The sheet cover of a dispensing head slides on from the front, over a shaft that hangs through its floor. That leaves an open slot behind the shaft, where fingers and glue could get in. This part closes it. Datum: the front face of the head's mounting plate, on the slot's centreline.

- Slot: 19 mm wide, in 1.2 mm sheet, running forward from the plate.
- Shaft: 14 mm diameter, axis 52 mm in front of the datum; it turns and must not be touched.
- The mounting plate is 8 mm thick. Its lower edge lies 2 mm above the cover's underside and has M3 threads at ±5 mm, 4 mm behind the datum.
- The part is in place before the cover slides on.
- Nothing should hang more than 3 mm below the cover.
- 200 a year.

A flat tongue fixed to the mounting plate lets the cover slide past on both sides. It is laser-cut from 3 mm steel and zinc plated, 18 mm wide in the 19 mm slot, so 0.5 mm remains each side. At 50.5 mm long it reaches from the plate's rear face to 42.5 mm in front of the datum and leaves 2.5 mm to the turning shaft.

The thickness comes from the screws. An M3 countersink here is about 1.7 mm deep and would break through the cover's 1.2 mm gauge. In 3 mm sheet the heads sit flush underneath, and the tongue is stiff enough to stand out from one end. It shows 1 mm below the cover. The holes are drilled and countersunk in a jig, and the corners have a 1.5 mm radius.

The part in build123d (millimetres):

```python
"""Slot filler. Closes the cover's slot behind the shaft.

The slot's centreline is x = -17, y = 0 is the mounting plate's front face with +Y to the rear, and z = 0 is the filler's underside.
"""

from build123d import *

NZ = (0, 0, -1)
BOTH = (-1, 1)
HEAVY = 3.04
PLATE = 8
CLEAR = {3: 3.4, 4: 4.5, 6: 6.6}
R_X, R_Y = -17, -52
SHAFT_WAY, FILLER_SCREWS = 19, [(R_X + s * 5, PLATE / 2) for s in BOTH]
DOWN = (Align.CENTER, Align.CENTER, Align.MAX)
CUT = Mode.SUBTRACT


def facing(points, way):
    return [Location(Plane(point, z_dir=way)) for point in points]


def on_z(points, z):
    return [(x, y, z) for x, y in points]


def drill(points, way, d, depth):
    """Holes in the face that looks along way."""
    with Locations(*facing(points, way)):
        Cylinder(d / 2, depth, align=DOWN, mode=CUT)


def sink(points, way, d, depth):
    """A 90 degree cone at the mouth of holes of diameter d."""
    with Locations(*facing(points, way)):
        Cone(d / 2, d / 2 + depth, depth, align=DOWN, mode=CUT)


def countersink(points, way, size, depth):
    drill(points, way, CLEAR[size], depth)
    sink(points, way, CLEAR[size], (2.24 * size - CLEAR[size]) / 2)


with BuildPart() as filler:
    with BuildSketch():
        with Locations((R_X, PLATE)):
            RectangleRounded(SHAFT_WAY - 1, PLATE - R_Y - SHAFT_WAY / 2, 1.5, align=(Align.CENTER, Align.MAX))
    extrude(amount=HEAVY)
    countersink(on_z(FILLER_SCREWS, 0), NZ, 3, HEAVY)

result = filler.part
```
